A robot forearm has a belt drive on one flank and cables on the other. One cover design should close both flanks. It will meet weld spatter, grinding dust and the odd knock.

Datum: the wrist's bend axis at the forearm's flat flank; x toward the elbow, z outward; mm. The forearm is 139.7 high. On the flank lies a cheek plate, 9.5 thick, with a round end of radius 66.75 about the axis, and straight edges at the same height back to x = 262. Its rim has M3 threads, 8 deep, at x = 50 and 220, top and bottom, at z = 4.8. Pulleys and shaft ends stand out to z = 28.4. At x = 380 the next casing begins, 126 high and 33.4 deep.

Number needed: 48 a year.

Spatter would melt into a plastic cover, and a press tool doesn't pay at 48 a year, so the cover is a shallow tray milled from 6061 plate.

It is 33.35 mm deep, flush with the next casing, and has a 4 mm floor. That leaves 1 mm over the pulleys. The 3 mm wall fits round the cheek with 0.1 mm of play, so the cheek locates it and its outside is level with the forearm.

The outline is round at the wrist, straight to about x = 315, then narrows to 126 mm at x = 380. It is the same above and below the middle, so one part fits both flanks. The inner corners at the elbow end have a 10 mm radius, for a cutter stout enough to reach 29 mm down.

Four countersunk M3 screws enter through the rim. Their heads sit fully within the 3 mm wall, and the broad face stays plain.

The model, in CadQuery:

```python
"""Side cover. z = 0 is the middle of the forearm's width, so the flank, the brief's datum, lies at z = SIDE_W."""

import cadquery as cq

PLATE = 9.53
CLEAR = {3: 3.4, 4: 4.5, 5: 5.5, 6: 6.6, 8: 9}
SUNK = 2.24  # ISO 10642 head, in diameters
TUBE_W = 114.3
TUBE_H = 139.7
TUBE_TO = 380
COVER_W, COVER_WALL, COVER_FLOOR = 90.5, 3, 4
COVER_TAPER, COVER_END = 315, (TUBE_TO, 63)
COVER_SCREWS = (50, 220)  # in the rim
SIDE_W = TUBE_W / 2


def cover_block(inset, height):
    r, x, y = TUBE_H / 2 - inset, COVER_END[0] - inset, COVER_END[1] - inset
    return (
        cq.Workplane("XY", origin=(0, 0, SIDE_W))
        .moveTo(0, -r)
        .lineTo(COVER_TAPER, -r)
        .lineTo(x, -y)
        .lineTo(x, y)
        .lineTo(COVER_TAPER, r)
        .lineTo(0, r)
        .threePointArc((-r, 0), (0, -r))
        .close()
        .extrude(height)
        .edges("|Z")
        .filter(lambda e: abs(e.Center().x - COVER_TAPER) < 0.1)
        .fillet(300)
    )


cavity = cover_block(COVER_WALL, COVER_W - SIDE_W - COVER_FLOOR).edges("|Z and >X").fillet(10)
cover = cover_block(0, COVER_W - SIDE_W).cut(cavity)

for side in (-1, 1):
    rim = cq.Plane(origin=(0, side * TUBE_H / 2, SIDE_W + PLATE / 2), xDir=(1, 0, 0), normal=(0, side, 0))
    cover = (
        cover.copyWorkplane(cq.Workplane(rim))
        .pushPoints([(x, 0) for x in COVER_SCREWS])
        .cskHole(CLEAR[3], SUNK * 3, 90, depth=COVER_WALL)
    )

result = cover
```
